- Shaft of a closed 48 V servo motor that carries its own pinion. 15 N m peak, 3,000 rpm, both ways.
- Stations in mm from the gear's mounting face, toward the motor's rear:
  - pinion, bore 14, from 10 to 28, with a 5 x 5 x 14 key and a circlip in front
  - rubber seal for an 18 mm shaft, 31 to 38; it goes on after the bearing behind it
  - front bearing, 20 x 42 x 12, 40 to 52, fixing the shaft endways
  - rotor, bore 30, gripping from 57.5 to 85; it is pressed on from the pinion end
  - brake hub, bore 20, 100 to 116, with a 6 x 6 x 14 key and a circlip behind
  - rear bearing, 15 x 35 x 11, 131 to 142
  - encoder hub, bore 9, 153 to 168, pulled on by an M4 screw.
- All seats run true to each other.

The order of the parts sets the steps. Diameters rise from both ends to a 36 mm collar behind the rotor, so each part slides over smaller seats and, but for the seal, stops at a shoulder. The seal's land is 18 mm, smaller than the 20 mm bearing seat, so the bearing passes it without scratching. Short tapers lead seal and bearings on.

The thinnest driven section is the 14 mm pinion seat: 16 × 15,000 / (π × 14³) = 28 MPa, before the keyway's notch. C45 is ample for that. It also takes induction hardening, which the seal's land needs against wear.

The shaft is turned from each end against the tailstock, and its seats are ground between centres. For that the front has a 60° centre hole, 5 mm wide at its mouth with a 2 mm pilot, and the M4 thread behind a 60° countersink 6 mm wide. A 90° cone would meet a 60° centre only at its tip, and a plain 0.3 chamfer only at the thread's edge; neither would hold the shaft true. Rotor and bearing seats grip; those for pinion, brake hub and encoder slide, so these come off for repair.

Both keyways are round-ended slots. The rear end has an M4 thread 10 deep, of which the countersink takes the first 1.7, and the shaft stops 0.3 short of the encoder hub's web so that the screw can pull it tight.

The part in FreeCAD (millimetres):

```python
"""Motor shaft."""

import math
import FreeCAD as App
import Part
from FreeCAD import Vector

PITCH = {2: 0.4, 3: 0.5, 4: 0.7, 5: 0.8, 8: 1.25, 12: 1.75}
TAP_DRILL = {2: 1.6, 3: 2.5, 4: 3.3, 5: 4.2, 8: 6.8, 12: 10.2}
DRILL_POINT = 140
EDGE, LEAD_IN = 0.5, 1
SPIGOT_PLAY = 0.04
SLIDE_PLAY = 0.02
BALL_GRIP = 0.012
CENTRE_ANGLE = 60  # the shaft is turned and ground on centres
CENTRE_HOLE_R = 2.5
CENTRE_PILOT_D, CENTRE_PILOT_L = 2, 2.5
THREAD_SINK_R = 3  # the rear centre's seat, at the mouth of the encoder screw's thread
WASHER_T = 1
FIRST_CARRIER_END_Z = 28
FIRST_WINDOW_Z = 9
FIRST_TEETH_Z = FIRST_WINDOW_Z + WASHER_T
SUN_BORE = 14
SUN_END_Z = 28
STAGE_FLOAT = 0.5  # between the pilot bearing and the thrust ring
THRUST_RING_Z = FIRST_CARRIER_END_Z + STAGE_FLOAT
THRUST_RING_T = 2.5
INPUT_SEAL, INPUT_SEAL_Z = (18, 35, 7), THRUST_RING_Z + THRUST_RING_T  # its land clears the bearing's bore
FRONT_BEARING, FRONT_BEARING_Z = (20, 42, 12), 40  # 6004 2Z C3
REAR_BEARING, REAR_BEARING_Z = (15, 35, 11), 131  # 6202 2Z C3: the brake passes over it
SHAFT_CLIP = (13.4, 1, 2.1, 3.5, 1.7, 3.3)  # DIN 471, 14
BRAKE_CLIP = (19, 1.2, 2.6, 4, 2, 3.6)  # DIN 471, 20
CLIP_PLAY = 0.1
STACK_Z = 45
STACK_L = 40
ROTOR_SEAT_R = 15
SHAFT_START_Z, SHAFT_STEP_R, ROTOR_SEAT_Z, COLLAR_R, COLLAR_L = 7, 13, 57.5, 18, 4
SUN_KEY, SUN_KEY_Z = (5, 14, 3, 2.3), 19  # DIN 6885: width, length, depth in the shaft and in the hub
BRAKE_KEY = (6, 14, 3.5, 2.8)
ROTOR_GRIP = 0.04
BRAKE_BORE, BRAKE_HUB_Z, BRAKE_HUB_L = 20, 100, 16  # the hub is fast between shoulder and circlip; the disc floats on it, 6 either way
BRAKE_KEY_Z, BRAKE_CLIP_Z = BRAKE_HUB_Z + BRAKE_HUB_L / 2, BRAKE_HUB_Z + BRAKE_HUB_L
ENCODER_Z = 153
ENCODER_BORE = 9
ENCODER_HUB_R = 7
ENCODER_SEAT_L = 15
ENCODER_SCREW = 4
ENCODER_THREAD = 10
SHAFT_END_Z = ENCODER_Z + ENCODER_SEAT_L - 0.3


def clip_groove(radius, clip, station):
    """Corners of the groove for a shaft's circlip that bears on a face at this station."""
    start = station - clip[1] - CLIP_PLAY
    return [(radius, start), (clip[0] / 2, start), (clip[0] / 2, station), (radius, station)]


def spigot(bore_r, play=SPIGOT_PLAY):
    return bore_r - play / 2


def journal(bore, grip):
    return (bore + grip) / 2


FRONT_JOURNAL_R, REAR_JOURNAL_R = (journal(bore, BALL_GRIP) for bore in (FRONT_BEARING[0], REAR_BEARING[0]))
SEAL_LAND_R = INPUT_SEAL[0] / 2
SUN_JOURNAL_R, BRAKE_JOURNAL_R, ENCODER_JOURNAL_R = (spigot(bore / 2, SLIDE_PLAY) for bore in (SUN_BORE, BRAKE_BORE, ENCODER_BORE))
ROTOR_JOURNAL_R = journal(2 * ROTOR_SEAT_R, ROTOR_GRIP)
BORE_CLIP_Z = FRONT_BEARING_Z + FRONT_BEARING[2]
SEAL_STOP_Z = INPUT_SEAL_Z + INPUT_SEAL[2]
STACK_END_Z = STACK_Z + STACK_L
BRAKE_CLIP_END_Z = BRAKE_CLIP_Z + BRAKE_CLIP[1] + CLIP_PLAY
WAVE_Z = REAR_BEARING_Z + REAR_BEARING[2]
SEAL_LEAD = [(SEAL_LAND_R - 0.7, SUN_END_Z), (SEAL_LAND_R, SUN_END_Z + 2)]  # tapers that lead the seal and the bearings on
FRONT_LEAD = [(SEAL_LAND_R, SEAL_STOP_Z), (FRONT_JOURNAL_R, FRONT_BEARING_Z)]
REAR_LEAD = [(REAR_JOURNAL_R, WAVE_Z), (ENCODER_HUB_R, WAVE_Z + 2)]
SHAFT_OUT = [(SUN_JOURNAL_R, SHAFT_START_Z, EDGE), *clip_groove(SUN_JOURNAL_R, SHAFT_CLIP, FIRST_TEETH_Z),
             (SUN_JOURNAL_R, SUN_END_Z), *SEAL_LEAD, *FRONT_LEAD, (FRONT_JOURNAL_R, BORE_CLIP_Z),
             (SHAFT_STEP_R, BORE_CLIP_Z, EDGE), (SHAFT_STEP_R, ROTOR_SEAT_Z), (ROTOR_JOURNAL_R, ROTOR_SEAT_Z, LEAD_IN), (ROTOR_JOURNAL_R, STACK_END_Z), (COLLAR_R, STACK_END_Z, EDGE),
             (COLLAR_R, STACK_END_Z + COLLAR_L, EDGE), (SHAFT_STEP_R, STACK_END_Z + COLLAR_L), (SHAFT_STEP_R, BRAKE_HUB_Z, EDGE), (BRAKE_JOURNAL_R, BRAKE_HUB_Z),
             *clip_groove(BRAKE_JOURNAL_R, BRAKE_CLIP, BRAKE_CLIP_END_Z),
             (BRAKE_JOURNAL_R, REAR_BEARING_Z, 0.3), (REAR_JOURNAL_R, REAR_BEARING_Z), *REAR_LEAD,
             (ENCODER_HUB_R, ENCODER_Z, EDGE), (ENCODER_JOURNAL_R, ENCODER_Z), (ENCODER_JOURNAL_R, SHAFT_END_Z, EDGE)]


def half_section(outside, inside):
    """The section to revolve; a corner's third number is its chamfer."""
    corners = [*outside, *reversed(inside)]
    places = [Vector(corner[0], 0, corner[1]) for corner in corners]
    points = []
    for i, corner in enumerate(corners):
        place = places[i]
        if len(corner) > 2:
            for neighbour in (places[i - 1], places[(i + 1) % len(places)]):
                points.append(place + (neighbour - place).normalize() * corner[2])
        else:
            points.append(place)
    return Part.Face(Part.makePolygon(points + points[:1]))


def turned(section):
    return section.revolve(Vector(0, 0, 0), Vector(0, 0, 1), 360)


def mouth(diameter):
    """Chamfer at the mouth of a tapped or reamed hole."""
    return 0.2 if diameter < 3 else 0.3 if diameter < 5 else 0.5 if diameter < 10 else 0.8


def point_length(diameter):
    return diameter / 2 / math.tan(math.radians(DRILL_POINT / 2))


def centre_depth(step):
    """Depth in which a centre's seat narrows by this much on the radius."""
    return step / math.tan(math.radians(CENTRE_ANGLE / 2))


def drilled_depth(thread, depth):
    return depth + 3 * PITCH[thread]


def tapped_hole(thread, depth):
    """A blind tapped hole from z = 0 downward, with its chamfer and the drill's point."""
    core, deep, edge = TAP_DRILL[thread], drilled_depth(thread, depth), mouth(thread)
    return turned(half_section([(core / 2, -deep), (core / 2, -depth), (thread / 2, -depth), (thread / 2, -edge), (thread / 2 + edge, 0)], [(0, -deep - point_length(core)), (0, 0)]))


def keyway_floor(key, station, diameter):
    width, length, depth, _ = key
    x, r = diameter / 2 - depth, width / 2
    low, high = station - length / 2 + r, station + length / 2 - r
    edges = [Part.LineSegment(Vector(x, r, low), Vector(x, r, high)),
             Part.Arc(Vector(x, r, high), Vector(x, 0, high + r), Vector(x, -r, high)),
             Part.LineSegment(Vector(x, -r, high), Vector(x, -r, low)),
             Part.Arc(Vector(x, -r, low), Vector(x, 0, low - r), Vector(x, r, low))]
    return Part.Face(Part.Wire([edge.toShape() for edge in edges]))


CENTRE_PILOT_Z = SHAFT_START_Z + centre_depth(CENTRE_HOLE_R - CENTRE_PILOT_D / 2)
CENTRE_PILOT_END_Z = CENTRE_PILOT_Z + CENTRE_PILOT_L
SHAFT_IN = [(CENTRE_HOLE_R, SHAFT_START_Z), (CENTRE_PILOT_D / 2, CENTRE_PILOT_Z), (CENTRE_PILOT_D / 2, CENTRE_PILOT_END_Z), (0, CENTRE_PILOT_END_Z + point_length(CENTRE_PILOT_D)),
            (0, SHAFT_END_Z - centre_depth(THREAD_SINK_R)), (THREAD_SINK_R, SHAFT_END_Z)]


shaft = turned(half_section(SHAFT_OUT, SHAFT_IN))
for key, station, diameter in ((SUN_KEY, SUN_KEY_Z, SUN_BORE), (BRAKE_KEY, BRAKE_KEY_Z, BRAKE_BORE)):
    shaft = shaft.cut(keyway_floor(key, station, diameter).extrude(Vector(key[0], 0, 0)))
shaft = shaft.cut(tapped_hole(ENCODER_SCREW, ENCODER_THREAD).translated(Vector(0, 0, SHAFT_END_Z)))

result = shaft.removeSplitter()
Part.show(result)
```
